- Holds two machine plates parallel, 36 mm apart face to face, with a belt drive running between them.
- Each plate has a round seat for it, 10 mm across and 3.5 mm deep, in line with the other.
- An M5 screw runs from plate to plate along the seats' axis and draws them together.
- Worst load: a 30 N m torque passes from plate to plate through four of these on a 108 mm circle, so 139 N sideways on each.
- The plates leave room for 18 mm across.
- Clean, dry air; nothing may flake.
- 1,650 a year, all alike.

At 1,650 a year and round all over, this is a bar-turning job. 6061-T6 cuts quickly and is stiff enough.

The body is 16 mm across and 36 mm between its shoulders, and that length sets the plates' spacing. At each end a 9.92 mm spigot, 3 mm long, locates in the 10 mm seat. It stops 0.5 mm short of the seat's floor, so the shoulders take the clamping and not the spigot ends. Chamfers lead the spigots in.

A 5.5 mm bore lets the M5 screw through, so the pillar needs no thread and can go in either way up.

With both ends clamped, 139 N over half the length gives 139 x 18 = 2.5 N m. The section modulus is 396 mm³, so the stress is about 6 MPa. The wide shoulders matter more, since they keep the plates square.

The model, in build123d:

```python
"""Pillar."""

from build123d import *

CLEARANCE = {3: 3.4, 4: 4.5, 5: 5.5, 6: 6.6, 8: 9.0}  # ISO 273 medium
LEAD_IN = 0.5  # chamfer on seats and spigots
PILLAR_D, PILLAR_L, PILLAR_SPIGOT_D, PILLAR_SPIGOT_L = 16, 36, 10, 3


def turned(outline):
    """The half section of a round piece, from (diameter, z) corners; a third figure chamfers that corner."""
    corners = []
    for before, here, after in zip([outline[-1], *outline], outline, [*outline[1:], outline[0]]):
        point = Vector(here[0] / 2, here[1])
        if len(here) == 3:
            corners += [point + (Vector(other[0] / 2, other[1]) - point).normalized() * here[2] for other in (before, after)]
        else:
            corners.append(point)
    return [(p.X, p.Y) for p in corners]


PILLAR = [(CLEARANCE[5], -PILLAR_SPIGOT_L), (PILLAR_SPIGOT_D - 0.08, -PILLAR_SPIGOT_L, LEAD_IN), (PILLAR_SPIGOT_D - 0.08, 0), (PILLAR_D, 0, 0.3),
          (PILLAR_D, PILLAR_L, 0.3),
          (PILLAR_SPIGOT_D - 0.08, PILLAR_L), (PILLAR_SPIGOT_D - 0.08, PILLAR_L + PILLAR_SPIGOT_L, LEAD_IN), (CLEARANCE[5], PILLAR_L + PILLAR_SPIGOT_L)]
outline = PILLAR

with BuildPart() as piece:
    with BuildSketch(Plane.XZ):
        Polygon(*turned(outline), align=None)
    revolve(axis=Axis.Z)

result = piece.part
```
